Each of these insulating bodies houses one pole of a rotary isolator that breaks 26 A at up to 1,100 V; they stack at 12 mm pitch on two 5.5 mm sleeves, 27 mm above and below the shaft axis. From that axis, two fixed contacts 1.21 mm thick have 8 mm fingers at heights of +7 mm (left) and -7 mm (right), legs 25 mm out and tabs standing up from 32 to 44 mm, where tabs of neighbouring decks have opposite polarity and need 14 mm of creepage. A rotor 9.7 mm long with an 11.7 mm journal sweeps a radius of 18.2 mm past fourteen steel splitters of 7 × 10.4 × 0.76 mm, centred at 19.5 mm radius in two groups of seven, 6.5° apart about -64.5° and 115.5°, and the arc's gas must escape far from the tabs; 200,000 are needed a year.

Arcs burn against these walls, so the deck is pressed in a hot mould from BMC, a thermoset polyester that resists them and does not melt.

Both faces are hollowed 5 mm deep and 38 mm wide, leaving a 2 mm web. Two stacked decks thus close a 10 mm chamber round the rotor, and one mould serves every pole. The web's 12 mm bore guides the journal. Slots in both faces hold the splitters' outer edges, with 0.2 mm of play over their height.

The contact beds are as deep as the contacts are thick, so the next deck clamps the metal flat.

Between neighbouring tabs lie only 10.8 mm. A 2 mm fin stands midway, rises 14 mm above the deck's edge and overhangs its sides, which takes the surface path past 20 mm.

Gas leaves by channels 2 mm wide and 3 mm deep, which turn a corner and open at both sides, 55 mm below the tabs' roots.

The part in CadQuery (millimetres):

```python
"""Switch deck."""

import math
import cadquery as cq


def row(middle, pitch, count):
    return [middle + pitch * (k - (count - 1) / 2) for k in range(count)]


def turned(x, y, angle):
    c, s = math.cos(math.radians(angle)), math.sin(math.radians(angle))
    return x * c - y * s, x * s + y * c


DRAFT = 1
LEAST_DRAFT = 0.5
RIB = 2
SWITCH_SIZE = 64
SWITCH_R = 5
SHAFT_PLAY = 0.1
END_PLAY = 0.2
TIE_SPOTS = [(0, -27), (0, 27)]
DECK_H = 12
DECK_WEB = 2
ARC_ROOM = 38
JOURNAL_D = 12
TIE_SLEEVE = (5.5, 0.7)
CONTACT_T, CONTACT_W, CONTACT_X, FINGER_Y, FINGER_TIP, TAB_W, TAB_L = 1.21, 8, 25, 7, 13, 9.5, 12  # tabs 9.5 x 1.2
FIN_Z, TAB_FIN = (DECK_H - CONTACT_T - RIB) / 2, (72, 28)  # a fin on each deck stands between the tabs of plus and minus
SPLITTER = (7, 10.4, 0.76)
SPLITTER_R = 19.5
SPLITTER_SEAT = 1
CHUTE_ANGLE, SPLITTER_PITCH, SPLITTER_COUNT = -64.5, 6.5, 7  # a plus and a minus pole in series have four breaks, which make 32 arcs of 30 V, and 40 of free length
SPLITTER_ANGLES = [angle + half for half in (0, 180) for angle in row(CHUTE_ANGLE, SPLITTER_PITCH, SPLITTER_COUNT)]
EXHAUST, EXHAUST_ANGLE = (2, 3), CHUTE_ANGLE + SPLITTER_PITCH / 2


def level(z):
    return cq.Workplane("XY", origin=(0, 0, z))


def rounded(width, height, radius):
    return cq.Sketch().rect(width, height).vertices().fillet(radius)


def widening(depth):
    """What a socket with the least draft gains in width from its floor to its mouth."""
    return 2 * depth * math.tan(math.radians(LEAST_DRAFT))


def arc_chamber(z, way, seat):
    """Half the room that the rotor sweeps, with seats for the splitters."""
    chamber = level(z).circle(ARC_ROOM / 2).extrude(way * (DECK_H - DECK_WEB) / 2, taper=DRAFT)
    splitter_seat = (
        level(z)
        .center(SPLITTER_R, 0)
        .rect(SPLITTER[0] + END_PLAY + widening(seat), SPLITTER_SEAT + widening(seat))
        .extrude(way * seat, taper=LEAST_DRAFT)
    )
    for angle in SPLITTER_ANGLES:
        chamber = chamber.union(splitter_seat.rotate((0, 0, 0), (0, 0, 1), angle))
    return chamber


def deck_blank(height, parting):
    """The deck's body, with the hollow that roofs the arc chamber of the deck before it."""
    profile = rounded(SWITCH_SIZE, SWITCH_SIZE, SWITCH_R)
    upper = level(parting).placeSketch(profile).extrude(height - parting, taper=DRAFT)
    lower = level(parting).placeSketch(profile).extrude(-parting, taper=DRAFT)
    ties = (
        level(height)
        .pushPoints(TIE_SPOTS)
        .circle((TIE_SLEEVE[0] + SHAFT_PLAY + widening(height)) / 2)
        .extrude(-height, taper=LEAST_DRAFT)
    )
    return (
        upper.union(lower)
        .cut(arc_chamber(0, 1, (SPLITTER[1] - CONTACT_T) / 2 + END_PLAY))
        .cut(ties)
    )


def contact_bed(finger_y, play=0):
    """A fixed contact: the finger points at the shaft, the leg leaves the deck at the top as a tab."""
    half, edge = CONTACT_W / 2 + play, SWITCH_SIZE / 2
    inner, outer, tab = CONTACT_X - half, CONTACT_X + half, TAB_W / 2
    points = [
        (FINGER_TIP, finger_y - half, 1.5),
        (outer, finger_y - half, 2),
        (outer, edge, 0),
        (CONTACT_X + tab, edge, 0),
        (CONTACT_X + tab, edge + TAB_L, 1.5),
        (CONTACT_X - tab, edge + TAB_L, 1.5),
        (CONTACT_X - tab, edge, 0),
        (inner, edge, 0),
        (inner, finger_y + half, 1),
        (FINGER_TIP, finger_y + half, 1.5),
    ]
    bed = level(DECK_H).polyline([(x, y) for x, y, _ in points]).close().extrude(-CONTACT_T)
    for x, y, radius in points:
        if radius:
            corner = cq.selectors.NearestToPointSelector((x, y, DECK_H - CONTACT_T / 2))
            bed = bed.edges(corner).fillet(radius)
    return bed


# round a corner and out of both sides, at the far end from the tabs
knee_r = SPLITTER_R + SPLITTER[0] / 2 + 3
knee = turned(knee_r, 0, EXHAUST_ANGLE)
exhaust = (
    level(DECK_H)
    .pushPoints([(knee[0] / 2, knee[1] / 2)])
    .slot2D(knee_r + EXHAUST[0], EXHAUST[0], EXHAUST_ANGLE)
    .extrude(-EXHAUST[1])
    .union(
        level(DECK_H)
        .pushPoints([(SWITCH_SIZE / 2, knee[1])])
        .slot2D(SWITCH_SIZE - 2 * knee[0] + EXHAUST[0], EXHAUST[0])
        .extrude(-EXHAUST[1])
    )
)

fin = (
    cq.Workplane("XY", origin=(0, SWITCH_SIZE / 2, FIN_Z))
    .placeSketch(rounded(*TAB_FIN, 3))
    .extrude(RIB, taper=DRAFT)
    .cut(level(0).placeSketch(rounded(SWITCH_SIZE - RIB, SWITCH_SIZE - RIB, SWITCH_R)).extrude(DECK_H))
)

deck = (
    fin.union(deck_blank(DECK_H, FIN_Z))
    .cut(arc_chamber(DECK_H, -1, (SPLITTER[1] + CONTACT_T) / 2))
    # the contacts' beds open into the chamber only where the fingers fill them
    .cut(contact_bed(FINGER_Y, SHAFT_PLAY).mirror("YZ"))
    .cut(contact_bed(-FINGER_Y, SHAFT_PLAY))
    .cut(exhaust)
    .cut(exhaust.mirror("YZ"))
    .cut(level(0).circle(JOURNAL_D / 2).extrude(DECK_H))
)

result = deck
```
